Under the lift handle of an outdoor cabinet's door lies a base, 8,000 a year, that anchors the link and guides slider, key and latch. From the door's face at mid-height on the handle's centreline, a link 10 mm wide turns on a 4 mm pin 9 mm up and 6.5 mm out, and pushes or pulls with up to 1,210 N at 16 degrees to the door, and pulls with up to 520 N at 60 degrees once the lever is fully open; the slider's 8 mm posts start at 52 and 72 mm and travel 23.3 mm down; a key insert at -74 mm turns 35 degrees either way, with a 6 mm spigot and a 4 mm stud 7.5 mm above it; the latch bolt ends at -83 mm and moves 4.2 mm down against a spring 5 mm thick and 16 mm long. The housing's recess is 31 x 264 x 2 mm, centred at -3.5 mm, with 9 mm bosses at ±121 mm, and the lever passes 12 mm out over the link's pin. A 4.2 x 13 mm thread-forming screw comes from behind through the door's 4 mm wall at mid-height.

The link's force decides the shape. Two lugs share 1,210 N, and inside the rivet's countersinks each bears on about 3.6 mm of its 4.4 mm thickness: 605 / (4 x 3.6) is about 42 MPa, which PA6-GF30 can take.

A pull on the link also lifts the lugs off the door, with 1,210 x sin 16°, about 335 N, at first and up to 520 x sin 60°, about 450 N, once the lever is fully open. The 2 mm plate would bend under that, so a boss for a door screw stands only 9 mm from the pin, tied to the lugs by ribs 7 mm high.

The plate's openings double as stops. The slider's slot is 51.3 mm long and ends where the posts should, and a curved slot stops the key's stud at 35 degrees either way. The spring lies in a trough whose open end stops the bolt 0.2 mm beyond its stroke.

Injection moulding forms all this in one piece, parted on the flat back. Two side cores make the pin holes.

The part in CadQuery (millimetres):

```python
"""Handle base."""

from math import acos, cos, hypot, radians, sin, sqrt, tan
import cadquery as cq

DRAFT = 1
LEAN = tan(radians(DRAFT))
PLAY = 0.2
DOOR_PILOT = 3.5
DOOR_DEEP = 10.5
HANDLE_Y = -3.5
HANDLE_WIDTH = 34
HANDLE_LENGTH = 267
LEVER_WIDTH = 19.4
SKIN, BASE_THICK, HOUSING_SCREWS, BASE_SCREW, HANDLE_BOSS = 2.5, 2, (-121, 121), 0, 9
PIN, PIN_LENGTH, PIN_HEAD = 4, 19.2, (6.4, 0.7)  # countersunk semi-tubular rivets, drawn as set
SLIDER_PIN = (77, 11)
ELBOW_PIN = (42, 16)
BASE_PIN = (9, 6.5)
INNER_WIDTH = 10
LUG_R = 5
POSTS = (52, 72)
POST_D = 8
LIFT = 35
ARM_Y, ARM_Z = ELBOW_PIN[0] - SLIDER_PIN[0], ELBOW_PIN[1] - SLIDER_PIN[1]
ARM = (
    ARM_Y * cos(radians(LIFT)) + ARM_Z * sin(radians(LIFT)),
    ARM_Z * cos(radians(LIFT)) - ARM_Y * sin(radians(LIFT)),
)
LINK = hypot(ELBOW_PIN[0] - BASE_PIN[0], ELBOW_PIN[1] - BASE_PIN[1])
STROKE = SLIDER_PIN[0] + ARM[0] - BASE_PIN[0] - sqrt(LINK**2 - (SLIDER_PIN[1] + ARM[1] - BASE_PIN[1]) ** 2)
SLOT_Y, SLOT_LENGTH = (sum(POSTS) - STROKE) / 2, POSTS[1] - POSTS[0] + STROKE + POST_D  # what the slider's posts sweep
KEY_Y = -74
CAM_R = 11
CAM_FLAT = 6
KEY_SPIGOT = 6
KEY_TURN, KEY_STUD_R, KEY_STUD_D = 35, 7.5, 4  # a stud stops the key either way, while the bolt's spring can still turn it back
THROW = CAM_R * cos(acos(CAM_FLAT / CAM_R) - radians(KEY_TURN)) - CAM_FLAT
BOLT_BAR = 3
SPRING_D = 5
SPRING_LENGTH = 16
SPRING_Y = KEY_Y - CAM_FLAT - BOLT_BAR


def prism(length, width, height, at=(0, 0, 0)):
    """A block that stands on `at`, or hangs from it if its height is negative, and narrows by the draft."""
    block = cq.Workplane("XY").rect(length, width).extrude(abs(height), taper=DRAFT)
    if height < 0:
        block = block.rotate((0, 0, 0), (1, 0, 0), 180)
    return block.translate(at)


def post(d, height, at=(0, 0, 0), draft=DRAFT):
    return cq.Workplane("XY").circle(d / 2).extrude(height, taper=draft).translate(at)


def rivet_hole(pin):
    """Along x through a pin's place (y, z), with a countersink at each end."""
    head, end = PIN_HEAD[0] / 2, PIN_LENGTH / 2
    neck = end - PIN_HEAD[1]
    return (
        cq.Workplane("XY", origin=(0, *pin))
        .polyline([
            (-end - 1, 0), (-end - 1, head), (-end, head), (-neck, PIN / 2),
            (neck, PIN / 2), (end, head), (end + 1, head), (end + 1, 0),
        ])
        .close()
        .revolve(360, (0, 0, 0), (1, 0, 0))
    )


def ears(pin, floor, outer, inner, radius):
    """Two round-topped lugs that rise from a floor and carry a pin between them."""
    y, z = pin
    return (
        cq.Workplane("YZ")
        .moveTo(y - radius - 1, floor)
        .lineTo(y + radius + 1, floor)
        .lineTo(y + radius, z)
        .threePointArc((y, z + radius), (y - radius, z))
        .close()
        .extrude(outer, both=True)
        .intersect(prism(outer, 30, 20, (0, y, floor)))
        .cut(prism(inner + 40 * LEAN, 30, -20, (0, y, floor + 20)))
    )


def key_slot():
    """The curved slot that the key's stud runs in."""
    width = KEY_STUD_D + 0.3
    outer, inner = KEY_STUD_R + width / 2, KEY_STUD_R - width / 2
    start, end = 91 - KEY_TURN, 89 + KEY_TURN

    def polar(r, angle):
        return r * cos(radians(angle)), r * sin(radians(angle))

    return (
        cq.Workplane("XY", origin=(0, KEY_Y, 0))
        .moveTo(*polar(outer, start))
        .threePointArc(polar(outer, 90), polar(outer, end))
        .tangentArcPoint(polar(inner, end), relative=False)
        .threePointArc(polar(inner, 90), polar(inner, start))
        .tangentArcPoint(polar(outer, start), relative=False)
        .close()
        .extrude(BASE_THICK)
    )


seat = SPRING_Y - SPRING_LENGTH
trough = SPRING_LENGTH - THROW - PLAY  # its open end stops the bolt

plate = cq.Sketch().rect(HANDLE_WIDTH - 3.8, HANDLE_LENGTH - 3.8).vertices().fillet(2.5)
base = (
    cq.Workplane("XY")
    .placeSketch(plate)
    .extrude(BASE_THICK, taper=DRAFT)
    .translate((0, HANDLE_Y, 0))
    .union(ears(BASE_PIN, BASE_THICK, LEVER_WIDTH + 0.2, INNER_WIDTH + 0.4, LUG_R))
)

# ribs take the link's pull from the lugs to a screw in the door
rib_x = (LEVER_WIDTH - SKIN - 0.2) / 2
base = (
    base.union(post(HANDLE_BOSS, DOOR_DEEP - BASE_THICK, (0, BASE_SCREW, BASE_THICK)))
    .union(prism(LEVER_WIDTH - 1, SKIN, 7, (0, BASE_SCREW, BASE_THICK)))
    .union(prism(SKIN - 0.2, 14, 7, (-rib_x, BASE_SCREW, BASE_THICK)))
    .union(prism(SKIN - 0.2, 14, 7, (rib_x, BASE_SCREW, BASE_THICK)))
    .cut(post(DOOR_PILOT + 0.1, DOOR_DEEP, (0, BASE_SCREW, 0), 0.6))
)

base = (
    base.union(prism(SPRING_D + 4.4, trough + 2, SPRING_D, (0, seat + trough / 2 - 1, BASE_THICK)))
    .cut(prism(SPRING_D + 0.6, SPRING_LENGTH, -SPRING_D, (0, seat + SPRING_LENGTH / 2 - 0.05, BASE_THICK + SPRING_D)))
    .cut(prism(2, 6, -SPRING_D, (0, seat, BASE_THICK + SPRING_D)))  # drains the trough
)

# the ends of the slots stop the key and the slider
slider_slot = cq.Workplane("XY").center(0, SLOT_Y).slot2D(SLOT_LENGTH, POST_D + 2 * PLAY, 90).extrude(BASE_THICK)
screw_holes = (
    cq.Workplane("XY")
    .pushPoints([(0, y) for y in HOUSING_SCREWS])
    .circle((HANDLE_BOSS + PLAY) / 2)
    .extrude(BASE_THICK)
)
key_hole = cq.Workplane("XY").center(0, KEY_Y).circle(KEY_SPIGOT / 2 + PLAY).extrude(BASE_THICK)
base = base.cut(key_slot()).cut(slider_slot).cut(screw_holes).cut(key_hole)

base = base.cut(rivet_hole(BASE_PIN))

result = base
```
